The left arm of a pair of glasses runs from the hinge block to behind the ear, and must be slim and springy.

Datum: the bottom of the block's socket, which is 1.6 mm in bore and 5 mm deep. The socket's neck is swaged cold onto the arm, and laser-welded to it only at the arm's tip, so that the arm stays hard at the mouth.

- The arm runs straight for 79 mm, then turns down by 46.5° behind the ear.
- An optician must be able to bend it again there.
- A plastic paddle is moulded over its tail. It covers from 9 to 33 mm past the bend and thins from 2.5 mm to 1.8 mm near its end. It must not turn on the arm.
- The paddle's faces lie 48° from the plane of the bend.
- 1.5 N pushes the paddle's end outward, 105 mm from the socket's mouth, many times a day without lasting set.
- Sweat and rain. 6,000 a year.

Hard-drawn 301 stainless wire fits the socket at stock size, 1.6 mm. At the mouth it sees 1.5 × 105 / 0.402 = 390 MPa, well under a yield of about 1,000 MPa, so it springs back.

A wire former cuts, coins and bends it cold, which keeps the temper. The ear bend has a radius of 12 mm, so the outer fibres stretch by only 0.8 / 12, about 7%. The first 9 mm after the bend stays bare, which leaves room to bend it again.

The tail is 29 mm long and supports the paddle to within 4 mm of its end. Its last 5 mm is coined to 3.1 x 0.64 mm, the same area as the round wire, so no metal has to be cut off. This flat keys the plastic against turning and fits where the paddle thins. It is turned 48° about the tail, to lie parallel with the paddle's faces.

CAD program (FreeCAD, mm):

```python
"""Left temple wire."""

import math

import FreeCAD as App
import Part
from FreeCAD import Vector

WIRE_D, WIRE_RUN, WIRE_TAIL = 1.6, 79, 29
FLAT_L, FLAT_W, FLAT_T, FLAT_RUN = 5, 1.96 * WIRE_D, 0.4 * WIRE_D, 1.2 * WIRE_D  # the coined end keys the paddle
EAR_R = 12
EAR_BEND = 46.5
PADDLE_TWIST = 48
LAND = 0.03  # left beside the full rounds where the coining starts; also the corner radius of the flat


def ear_point(angle):
    """A point of the ear bend, in YZ, after the given angle of bend."""
    a = math.radians(angle)
    return Vector(0, WIRE_RUN + EAR_R * math.sin(a), EAR_R * (math.cos(a) - 1))


def wire_path():
    start, bend, tail = Vector(0, 0, 0), ear_point(0), ear_point(EAR_BEND)
    end = tail + Vector(0, dy, dz) * (WIRE_TAIL - FLAT_L - FLAT_RUN)
    return Part.Wire([
        Part.LineSegment(start, bend).toShape(),
        Part.Arc(bend, ear_point(EAR_BEND / 2), tail).toShape(),
        Part.LineSegment(tail, end).toShape(),
    ])


def section(at, thick, wide, corner):
    x, y = thick / 2, wide / 2
    a, b = x - corner, y - corner
    m = corner * math.sqrt(0.5)
    outline = Part.Wire([
        Part.LineSegment(Vector(-a, -y, at), Vector(a, -y, at)).toShape(),
        Part.Arc(Vector(a, -y, at), Vector(a + m, -b - m, at), Vector(x, -b, at)).toShape(),
        Part.LineSegment(Vector(x, -b, at), Vector(x, b, at)).toShape(),
        Part.Arc(Vector(x, b, at), Vector(a + m, b + m, at), Vector(a, y, at)).toShape(),
        Part.LineSegment(Vector(a, y, at), Vector(-a, y, at)).toShape(),
        Part.Arc(Vector(-a, y, at), Vector(-a - m, b + m, at), Vector(-x, b, at)).toShape(),
        Part.LineSegment(Vector(-x, b, at), Vector(-x, -b, at)).toShape(),
        Part.Arc(Vector(-x, -b, at), Vector(-a - m, -b - m, at), Vector(-a, -y, at)).toShape(),
    ])
    outline.rotate(Vector(0, 0, 0), Vector(0, 0, 1), -PADDLE_TWIST)
    return outline


# direction of the tail
dy, dz = math.cos(math.radians(EAR_BEND)), -math.sin(math.radians(EAR_BEND))

profile = Part.Wire([Part.Circle(Vector(0, 0, 0), Vector(0, 1, 0), WIRE_D / 2).toShape()])
wire = wire_path().makePipeShell([profile], True, False)

# the coined end
reach = WIRE_TAIL - FLAT_L
flat = App.Placement(
    ear_point(EAR_BEND) + Vector(0, dy, dz) * reach,
    App.Rotation(Vector(-1, 0, 0), Vector(0, -dz, dy), Vector(0, dy, dz), "ZXY"),
)
coined = Part.makeLoft(
    [
        section(-FLAT_RUN, WIRE_D, WIRE_D, WIRE_D / 2 - LAND),
        section(0, FLAT_T, FLAT_W, LAND),
        section(FLAT_L, FLAT_T, FLAT_W, LAND),
    ],
    True,
    True,
)
coined.Placement = flat

result = wire.fuse(coined)
Part.show(result)
```
